- Turns a drone's 200 mm propeller at about 3,300 rpm, from a motor at 28,500 rpm.
- Heights from the top of the bearing's flange, which stands still.
- Pinion: brass, 10 teeth, module 0.4, 20°, profile shift +0.4, from 1.5 to 6 mm high, at 19.2 mm centres.
- Shaft: 2.97 mm, turns with the gear.
- Propeller: two 2.9 mm pins, 10 mm from the axis and opposite each other, reach down to 2.3 mm. Their 4 mm shoulders start at 5 mm.
- Screw heads beside the motor begin 17.8 mm from the axis.
- Torque up to 0.04 N m. Clips on the shaft take the lift.
- Runs dry; every gram counts. 40 a year.

The speeds ask for 8.6:1, so the gear has 86 teeth. A shift of -0.4 matches the pinion's and gives a tip diameter of 34.9 mm, which passes 0.4 mm inside the screw heads.

Acetal is light and runs on brass without oil. Hobbed from a turned blank, the teeth run true to the bore, and forty a year don't pay for a mould.

The torque doesn't go through the shaft. The propeller's pins stand in two 3 mm holes and take 0.04 / 0.02 = 2 N each. The 2.9 mm bore is a light press on the shaft and only centres the gear, so it needs no key.

The rim is 3 mm thick, from 2 to 5 mm high, inside the pinion's length. A 7 mm hub reaches 1.8 mm further down and stops 0.2 mm above the bearing's flange. Four 7 mm holes take out weight and leave about 3 mm to the hub, to the tooth roots and between neighbours.

The part in CadQuery (millimetres):

```python
"""Rotor gear. z = 0 is the rim's underside, 2 mm above the top of the bearing's flange."""

from math import acos, cos, degrees, pi, radians, sin, tan
import cadquery as cq

MODULE = 0.4
GEAR_TEETH = 86
SHIFT = 0.4
GEAR_BACKLASH = 0.06
GEAR_T = 3
GEAR_HUB_D = 7
GEAR_HUB_L = 1.8
GEAR_WINDOW = 7
GEAR_BORE = 2.9
DRIVE_PIN_R, DRIVE_PIN_HOLE = 10, 3


def polar(r, angle):
    return r * cos(radians(angle)), r * sin(radians(angle))


def tip_radius(teeth, shift):
    return MODULE * (teeth / 2 + 1 + shift)


def toothed(teeth, shift, backlash, tip):
    """Involute teeth of 20 degrees up to that radius, the first on x."""
    pitch, pressure = MODULE * teeth / 2, radians(20)
    base, root, involute = pitch * cos(pressure), tip_radius(teeth, shift) - 2.25 * MODULE, lambda a: tan(a) - a
    thick = MODULE * (pi / 2 + 2 * shift * tan(pressure)) - backlash
    half = lambda r: degrees(thick / (2 * pitch) + involute(pressure) - involute(acos(base / r)))
    middle = (root + tip) / 2
    wheel = cq.Workplane("XY").moveTo(*polar(root, -half(root)))
    for k in range(teeth):
        at = 360 / teeth * k
        wheel = (
            wheel.threePointArc(polar(middle, at - half(middle)), polar(tip, at - half(tip)))
            .lineTo(*polar(tip, at + half(tip)))
            .threePointArc(polar(middle, at + half(middle)), polar(root, at + half(root)))
            .lineTo(*polar(root, at + 360 / teeth - half(root)))
        )
    return wheel.close()


hub = cq.Workplane("XY").circle(GEAR_HUB_D / 2).extrude(-GEAR_HUB_L)

gear = (
    toothed(GEAR_TEETH, -SHIFT, GEAR_BACKLASH, tip_radius(GEAR_TEETH, -SHIFT))
    .extrude(GEAR_T)
    .union(hub)
    .copyWorkplane(cq.Workplane("XY", origin=(0, 0, GEAR_T)))
    .hole(GEAR_BORE)
    # two for the propeller's pins, four that lighten it
    .copyWorkplane(cq.Workplane("XY", origin=(0, 0, GEAR_T)))
    .pushPoints([polar(DRIVE_PIN_R, a) for a in (0, 180)])
    .hole(DRIVE_PIN_HOLE)
    .copyWorkplane(cq.Workplane("XY", origin=(0, 0, GEAR_T)))
    .pushPoints([polar(DRIVE_PIN_R, a) for a in (60, 120, 240, 300)])
    .hole(GEAR_WINDOW)
)

result = gear
```
